Two jaws of a model grapple must turn in opposite senses. A pair of equal links, one each side of the jaws, ties them together; this is the link, at 4,000 a year.

- It joins two 5.95 mm pins, 19.6 mm apart, and turns on both.
- Along the pins it has 2.4 mm of room, between the jaw and a retaining clip.
- It pulls or pushes with up to 190 N.
- On one side, a fixed round sleeve of 5.25 mm radius comes close to mid-length. Its axis gets within 8.3 mm of the line between the pins.
- On the other side, a flat stop on one jaw lies parallel to that line and 6.5 mm from it when the jaws are fully open. The link must land on it squarely and take about 355 N.
- Greased, but open to wet sand.

The sleeve's surface comes within 8.3 - 5.25 = 3.05 mm of the pin line. An eye round a 6 mm bore needs more than that, so a straight-sided link would hit. I bow the link: its hollow edge lies 2.3 mm from the line at the middle and clears the sleeve by about 0.7 mm.

The metal goes to the other side, where a flat back at 6.5 mm meets the stop over 6.8 mm. The middle is then 8.8 mm deep. Treated as a beam between the pins, 355 N gives about 1,440 / 25.8 = 56 MPa.

The shape is flat, so I laser cut it from 2 mm S235 sheet, which leaves 0.4 mm of side play. The eyes are 9.5 mm across, with 7 mm² beside the pin: 27 MPa at 190 N. Both bores are reamed to 6 mm after cutting and kept free of paint.

The model, in FreeCAD:

```python
"""Coupling link."""

import math
import FreeCAD as App
import Part
from FreeCAD import Vector

BORE = 6
LEAD_IN = 0.3           # chamfer at one mouth of each bore
PIVOT_B = Vector(0, 0, 0)
PIVOT_C = Vector(26.8, 1.7, 0)
PIVOT = Vector(1.2, 14, 0)       # of either jaw
LEVER_EYE = Vector(2, 28, 0)
EYE_R = 4.75
COUPLING_EYE = Vector(-13.8, 15.5, 0)
COUPLING_T = 2
BELLY = 2.3             # from the line of the eyes to the hollow edge that passes the pivot sleeve
CROWN, CROWN_R = Vector(3.8, 6.5, 0), 3  # the end of the link's flat back, which lies on the jaw's flat stop when the jaws are fully open
THREE_LEAN = 22.9
TWO_LEAN = 30.1

Y_AXIS = Vector(0, 1, 0)
Z_AXIS = Vector(0, 0, 1)


def polar(centre, radius, angle):
    a = math.radians(angle)
    return centre + Vector(radius * math.cos(a), radius * math.sin(a), 0)


def heading(a, b):
    return math.degrees(math.atan2(b.y - a.y, b.x - a.x))


def tangent(point, centre, radius, side):
    """Where a line from the point touches the circle; side 1 is counter-clockwise from the point's direction."""
    return polar(centre, radius, heading(centre, point) + side * math.degrees(math.acos(radius / (point - centre).Length)))


def flipped(point):
    return Vector(-point.x, point.y, point.z)


THREE = App.Placement(PIVOT_B, App.Rotation(Y_AXIS, 180) * App.Rotation(Z_AXIS, THREE_LEAN))
TWO = App.Placement(PIVOT_C, App.Rotation(Z_AXIS, TWO_LEAN))
PIN_D_AT = THREE.multVec(LEVER_EYE - PIVOT)
PIN_E_AT = TWO.multVec(COUPLING_EYE - PIVOT)
COUPLING_L = (PIN_E_AT - PIN_D_AT).Length


def coupling_link_outline():
    """Two eyes on a bow, alike at both ends."""
    eye = Vector(COUPLING_L / 2, 0, 0)
    belly_r = (eye.x ** 2 + BELLY ** 2 - EYE_R ** 2) / (2 * (EYE_R - BELLY))
    back = tangent(CROWN, eye, EYE_R, -1)
    belly = polar(eye, EYE_R, heading(eye, Vector(0, -BELLY - belly_r, 0)))
    tip = polar(eye, EYE_R, 0)
    edges = [
        Part.LineSegment(CROWN, flipped(CROWN)),
        Part.LineSegment(flipped(CROWN), flipped(back)),
        Part.Arc(flipped(back), flipped(tip), flipped(belly)),
        Part.Arc(flipped(belly), Vector(0, -BELLY, 0), belly),
        Part.Arc(belly, tip, back),
        Part.LineSegment(back, CROWN),
    ]
    return Part.Face(Part.Wire([e.toShape() for e in edges]))


link = coupling_link_outline().extrude(Vector(0, 0, COUPLING_T))

# the upright edges at both ends of the flat back
crown_edges = [e for e in link.Edges
               if abs(e.CenterOfMass.y - CROWN.y) < 0.01 and abs(e.CenterOfMass.z - COUPLING_T / 2) < 0.01]
link = link.makeFillet(CROWN_R, crown_edges)

for x in (-COUPLING_L / 2, COUPLING_L / 2):
    link = link.cut(Part.makeCylinder(BORE / 2, COUPLING_T + 2, Vector(x, 0, -1)))
    link = link.cut(Part.makeCone(BORE / 2, BORE / 2 + LEAD_IN, LEAD_IN, Vector(x, 0, COUPLING_T - LEAD_IN)))

result = link
Part.show(result)
```
